A 250 kg drum of welding wire rides on a shelf at the side of a travelling steel column, and two of these supports carry the shelf from below. Measured from the column's wall and the shelf's underside, the shelf reaches out 620 mm, a cross rib 120 mm deep joins the supports at 310 mm, and a closing plate 110 mm deep begins at 610 mm. The drum's centre is also at 310 mm, and the more heavily loaded support takes 58 % of it. Eighty a year are needed, for indoor use.

The load on one support is 0.58 x 250 x 9.81 = 1420 N at 310 mm, or 440 N m at the column. A flat upright plate under the shelf carries that best on edge, so the part is one laser-cut piece of 10 mm S235, welded to column, shelf, rib and closing plate.

At the column it is 235 mm deep. Its section modulus there is 10 x 235² / 6 = 92,000 mm³ and the stress about 5 MPa; the depth mainly gives a long weld and a stiff shelf. It is 610 mm long, so it ends against the closing plate, and 100 mm deep there, which that plate hides. The lower edge runs straight between the two depths. At the cross rib 166 mm are left, so the whole 120 mm of the rib finds metal to weld to.

The part in build123d (millimetres):

```python
"""Shelf gusset."""

from types import SimpleNamespace as Sizes
from build123d import *

SHELF = Sizes(size=(620, 600, 10), y=1850, top=980, gusset=(235, 100), gusset_y=(1565, 2065), rib=120, end=110, tab=(50, 50, 6))
HERE = Location()


def outline(points):
    """A closed sketch through (x, y) or (x, y, corner radius)."""
    flat = [p[:2] for p in points]
    area = sum(a[0] * b[1] - a[1] * b[0] for a, b in zip(flat, flat[1:] + flat[:1]))
    with BuildSketch() as plan:
        Polygon(*(flat if area > 0 else flat[::-1]), align=None)
        for x, y, radius in (p for p in points if len(p) == 3):
            fillet(plan.vertices().sort_by_distance((x, y, 0))[0], radius)
    return plan.sketch


def prism(sketch, z0, z1, on=HERE, mode=Mode.ADD):
    extrude(on * Pos(0, 0, z0) * sketch, z1 - z0, dir=Plane(on).z_dir, mode=mode)


length = SHELF.size[0] - SHELF.size[2]
with BuildPart() as gusset:
    prism(outline([(0, 0), (length, 0), (length, -SHELF.gusset[1]), (0, -SHELF.gusset[0])]), 0, SHELF.size[2])

result = gusset.part
```
